We need the shaft that joins a rotary table's tilting head to its worm wheel and clamp. Datum: the head's side face, z outward, angles from the horizontal.

The head has a 50 mm recess, 4.5 mm deep, and M8 threads on a 110 mm circle at 55, 125, 235, 270 and 305 degrees. A 61 mm worm bore opens 75 mm above the axis. The fixed housing, from z 16, holds a 90 mm lip seal (z 16 to 24), a crossed roller bearing of 80 mm bore (z 28 to 44), then the wheel, which clamps the bearing, and clamp discs, all of 55 mm bore, to z 107. Sixteen M6 screws on a 67.5 mm circle hold these. A 55 mm lip seal slides on last, to z 138 to 146.

It carries 500 N m and 2,750 N at the bearing, in oil. Save weight. 300 a year.

Torque comes in at the head and leaves through the wheel and clamp, so flange and shaft are one piece, turned from pre-hardened 42CrMo4 bar. Seal lands and seats are induction hardened and ground.

The flange is 128 mm across and 14 mm thick, which leaves 2 mm to the housing; the screw heads are sunk 8.5 mm to keep that gap free. It has five screws because one at 90 degrees would run into the worm bore. Each passes on 500 N m / 0.055 m / 5 = 1.8 kN by friction. A 4 mm spigot centres the flange.

The step from 90 to 80 mm is the bearing's shoulder. The 80 mm seat stops 0.3 mm short of the ring's rear face, so the wheel clamps the ring.

The 55 mm end tapers to 51 mm over 4 mm to open the last seal's lip. The 90 mm land enters its seal from the closed back, so the lip points the way the shaft travels and needs no such taper, only a round edge. A 0.5 mm chamfer, 89 mm at the small end, would have corners that can cut the lip. So the land's edge at z 28 has a polished radius of 1 mm instead; this still leaves the bearing a shoulder 4 mm high. A bore of 35 to 38 mm saves weight.

The part in CadQuery (millimetres):

```python
"""Tilt shaft. The head's side face lies at z = -66 here: add 66 to get the brief's z."""

import math
import cadquery as cq

PITCH = 1
TAP_DRILL = 5
EDGE = 0.5
PLAY = 0.03
LAND_ROUND = 1  # radius of the 90 mm land's edge, polished so that it can't cut the seal's lip


def polar(r, angles):
    return [(r * math.cos(math.radians(a)), r * math.sin(math.radians(a))) for a in angles]


BEARING_FRONT = -38
SHAFT_END = 79.5
SPIGOT_R = (50 - PLAY) / 2
SHAFT_R = (55 - PLAY) / 2

# Points (r, z) along the outside, with the edges that stand out chamfered.
# The land's round edge comes between the two lists
FLANGE = [
    (SPIGOT_R - EDGE, -70),
    (SPIGOT_R, -70 + EDGE),
    (SPIGOT_R, -66),
    (64 - EDGE, -66),
    (64, -66 + EDGE),
    (64, -52 - EDGE),
    (64 - EDGE, -52),
    (45, -52),
    (45, BEARING_FRONT - LAND_ROUND),
]
SEATS = [
    (45 - LAND_ROUND, BEARING_FRONT),
    (40, BEARING_FRONT),
    (40, -22.3 - EDGE),
    (40 - EDGE, -22.3),
    (SHAFT_R, -22.3),
    (SHAFT_R, SHAFT_END - 4),
    (51 / 2, SHAFT_END),
]
# The stepped bore, from the nose to the back
BORE = [
    (17.5 + EDGE, -70),
    (17.5, -70 + EDGE),
    (17.5, 10 - EDGE),
    (17.5 + EDGE, 10),
    (19, 10),
    (19, SHAFT_END - EDGE),
    (19 + EDGE, SHAFT_END),
]

# How far the middle of the round lies inside the sharp corner, along r and z
INSET = LAND_ROUND * (1 - math.sqrt(0.5))

shaft = (
    cq.Workplane("XZ")
    .polyline(FLANGE)
    .threePointArc((45 - INSET, BEARING_FRONT - INSET), SEATS[0])
    .polyline(SEATS + BORE[::-1])
    .close()
    .revolve(360, (0, 0), (0, 1))
)

# Counterbored screw holes through the flange
shaft = (
    shaft.copyWorkplane(cq.Workplane("XY", origin=(0, 0, -52)))
    .pushPoints(polar(55, (55, 125, 235, 270, 305)))
    .cboreHole(9, 14, 8.5, 14)
)

# M6 taps for the wheel and the rotor: thread 13.5 deep, tap drill two pitches deeper
result = (
    shaft.copyWorkplane(cq.Workplane("XY", origin=(0, 0, -22.3)))
    .polarArray(33.75, 0, 360, 16)
    .cboreHole(TAP_DRILL, 6, 13.5, 13.5 + 2 * PITCH)
)
```
